We need the sheet for a four-pole motor's stator core, 220 mm long. All positions are from the shaft axis.

- The rotor inside is 130 mm across. Flux is 12 mWb a pole at 100 Hz.
- The winding fills 36 slots. Each takes 60 wires, 1.33 mm over the enamel, fed in one by one from the bore, with a 0.3 mm liner and a 1.5 mm wedge.
- Four 10 mm rods pass through on a 248 mm circle, at 45° to the flats.
- Cooling air must pass lengthwise through at least 2,500 mm². End-plate registers cover everything between radii 99 and 106 mm, so keep the air outside them.
- The neighbouring housings are 222 and 228 mm square, and the core's outside is exposed.

At 0.5 mm a sheet, 400 motors take 176,000 a year. Our largest press gives 125 tonnes.

At 176,000 sheets a year a progressive die pays. It punches M400-50A, 0.5 mm thick, whose insulating coat limits eddy currents at 100 Hz. About 4 m of cut edge x 0.5 mm x 400 MPa is 0.8 MN, within the press.

The bore is 131 mm, for a 0.5 mm air gap. The slots widen outward by 5° a side, so the teeth stay parallel at 5.6 mm and carry about 1.75 T along their length. The 3 mm slot mouth lets the wires in one by one. Inside liner and wedge about 138 mm² remains for 60 wires, which fill 106 mm² counted as squares.

The outline is a 220 mm square with 28 mm bevels. Its corners hold the 10.5 mm rod holes and eight three-cornered ducts, about 3,000 mm² together. The ducts begin at a radius of 106.9 mm, clear of the registers, and leave at least 18.9 mm of yoke at 1.5 T.

CAD program (CadQuery, mm):

```python
"""Stator lamination."""

import math
import cadquery as cq

stator_w, stator_bevel, stator_bore = 220, 28, 131
sheet_t = 0.5
rod_circle = 248
rod_hole = 10.5
duct_corners, duct_r = [(103, 38), (103, 73), (80, 73)], 3
stator_slots, slot_mouth, slot_lip, slot_neck, slot_root, slot_neck_w, slot_root_r = 36, 3, 66.5, 67.5, 88, 6.2, 2.5
slot_flank = 180 / stator_slots


def tan(angle):
    return math.tan(math.radians(angle))


def polar(r, angle, centre=(0, 0)):
    return (centre[0] + r * math.cos(math.radians(angle)), centre[1] + r * math.sin(math.radians(angle)))


def ring_of(d, count, start=0):
    return [polar(d / 2, start + k * 360 / count) for k in range(count)]


def ducts():
    """The corners of the eight air ducts that flank the tie rods."""
    pair = (duct_corners, [(y, x) for x, y in reversed(duct_corners)])
    return [[polar(math.hypot(x, y), math.degrees(math.atan2(y, x)) + turn) for x, y in duct] for turn in range(0, 360, 90) for duct in pair]


def stator_outline():
    duct_sketches = [cq.Sketch().polygon([*duct, duct[0]]).vertices().fillet(duct_r) for duct in ducts()]
    return (
        cq.Workplane("XY")
        .rect(stator_w, stator_w)
        .extrude(sheet_t)
        .edges("|Z")
        .chamfer(stator_bevel)
        .cut(cq.Workplane("XY").placeSketch(*duct_sketches).extrude(sheet_t))
        .pushPoints(ring_of(rod_circle, 4, 45))
        .circle(rod_hole / 2)
        .cutBlind(sheet_t)
    )


def slot_half(r):
    """Half the slot's width at that radius, between parallel teeth."""
    return slot_neck_w / 2 + (r - slot_neck) * tan(slot_flank)


mouth, neck, inside = slot_mouth / 2, slot_neck_w / 2, stator_bore / 2 - 1
root = slot_half(slot_root)
slot = (
    cq.Sketch()
    .polygon([
        (inside, -mouth), (slot_lip, -mouth), (slot_neck, -neck), (slot_root, -root),
        (slot_root, root), (slot_neck, neck), (slot_lip, mouth), (inside, mouth), (inside, -mouth),
    ])
    .vertices(">X")
    .fillet(slot_root_r)
)
slots = [slot.moved(cq.Location((0, 0, 0), (0, 0, 1), k * 360 / stator_slots)) for k in range(stator_slots)]

result = (
    stator_outline()
    .cut(cq.Workplane("XY").circle(stator_bore / 2).extrude(sheet_t))
    .cut(cq.Workplane("XY").placeSketch(*slots).extrude(sheet_t))
)
```
